- Seat for one end of a 20 mm pivot pin in the side plate of a robot's arm. A rocker of the shoulder's linkage turns on that pin, between two such seats.
- Datum: the arm's middle plane, measured outward along the pin.
- Side plate: structural steel, from 42 to 47 mm, with a round hole of 32.3 mm.
- Rocker's hub: ends at 33 mm, and is only welded, so 1 mm of play is wanted.
- Shoulder's hub: its round collar stands inside the same plate, from 33 to 42 mm, and comes within 19.9 mm of the pin's axis on one side.
- Outside the plate nothing may stand proud, because the pin's head bears there.
- Load: 35 kN across the pin at each seat.
- Both seats must be in line within a few hundredths once the arm is welded.
- 80 a year.

In the bare 5 mm plate the pin would press with 35,000 / (20 x 5) = 350 MPa, right at the steel's yield. The seat has to be longer, and there is room only inward.

I turn a small stepped ring from S355, which welds well to the plate. Its spigot, 32 mm across and 5 mm long, fills the plate's hole and ends flush outside. Its body, 38 mm across, reaches inward from 42 to 34 mm and leaves the rocker its 1 mm.

The pin now bears over 13 mm, less the bore's 0.5 mm chamfer, at 35,000 / (20 x 12.5) = 140 MPa. The shoulder between body and spigot lies against the plate's inner face, so the ring sets its own depth and is welded from inside. Toward the shoulder's hub the body has only 0.9 mm of room, so the weld stops short there and runs round the other two thirds, some 80 mm. With a throat of 3.5 mm it carries 35,000 / (80 x 3.5) = 125 MPa, about half of what a fillet weld in S355 may.

The bore is finished to 20 mm after welding, through both seats in one pass. That brings them in line whatever the weld has pulled.

CAD program (CadQuery, mm):

```python
"""Rocker boss. Welded into a side plate from within; z is the distance from the arm's middle."""

import cadquery as cq

WELD_PLAY = 1
THIN = 5
FORK_Y = 42
PIN = 20
ROCKER_HALF = 33
ROCKER_BOSS = (38, 32)
ROCKER_FORK = ROCKER_HALF + WELD_PLAY

body, spigot = ROCKER_BOSS

result = (
    cq.Workplane("XY", origin=(0, 0, ROCKER_FORK))
    .circle(body / 2)
    .extrude(FORK_Y - ROCKER_FORK)
    .faces("<Z")
    .edges()
    .chamfer(1)
    .faces(">Z")
    .workplane()
    .circle(spigot / 2)
    .extrude(THIN)
    .faces(">Z")
    .edges()
    .chamfer(0.5)
    .faces(">Z")
    .workplane()
    .hole(PIN)
    .edges(cq.selectors.RadiusNthSelector(0))
    .chamfer(0.5)
)
```
